Eighty of these carry hot coolant down through a truck radiator's core and pass its heat to the fins on both sides. Measured from the core's end faces, which are 855 mm apart, each end passes through a header plate lying 5.1 to 7.6 mm beyond the face, in a slot of 2.1 x 40.1 mm with 0.85 mm corners, and has 15 mm of free length beyond the face. Fins 7 mm high, on a 9 mm pitch, touch both flat sides and leave at most 4.9 mm of them unbacked near the headers. Each tube takes 6 L/min of glycol mix at no more than 2.5 m/s, at up to 110 °C and 2 bar; 1.6 million are needed a year.

The slots and the fin pitch fix the outside at 40 x 2 mm, which leaves a braze gap of 0.05 all round. The tube is rolled from clad 3003 aluminium strip, seam-welded and cut to length, so it has one section from end to end. The cladding supplies the filler for the fins and headers.

A wall of 0.38 leaves 48.5 mm² inside, so 6 L/min runs at 2.1 m/s. On the widest unbacked strip it bends at 0.2 x 4.9²/(2 x 0.38²) = 17 MPa, under the soft yield of about 40. Each nose is rolled as two bends of 0.8 outside radius, so the inner radius stays above one wall thickness. The noses also carry the pressure on the flats and are expected to yield locally at 2 bar, so they need a pressure-cycle test.

The length is 875 mm. Each end stands 2.4 mm proud of its header, which leaves room for a fillet.

CAD program (CadQuery, mm):

```python
"""Tube. Rolled from clad strip; its welded seam is drawn closed. Z = 0 is its lower end, 10 mm beyond the core's lower face."""

import cadquery as cq

CORE_H = 855
CORE_D, TUBE_T, TUBE_WALL, TUBE_END = 40, 2, 0.38, 10  # one row of flat tubes that run on into the headers
TUBE_R = 0.8  # each round nose is rolled as two bends

bore = (
    cq.Workplane("XY")
    .rect(TUBE_T - 2 * TUBE_WALL, CORE_D - 2 * TUBE_WALL)
    .extrude(CORE_H + 2 * TUBE_END)
    .edges("|Z")
    .fillet(TUBE_R - TUBE_WALL)
)

tube = (
    cq.Workplane("XY")
    .rect(TUBE_T, CORE_D)
    .extrude(CORE_H + 2 * TUBE_END)
    .edges("|Z")
    .fillet(TUBE_R)
    .cut(bore)
)

result = tube
```
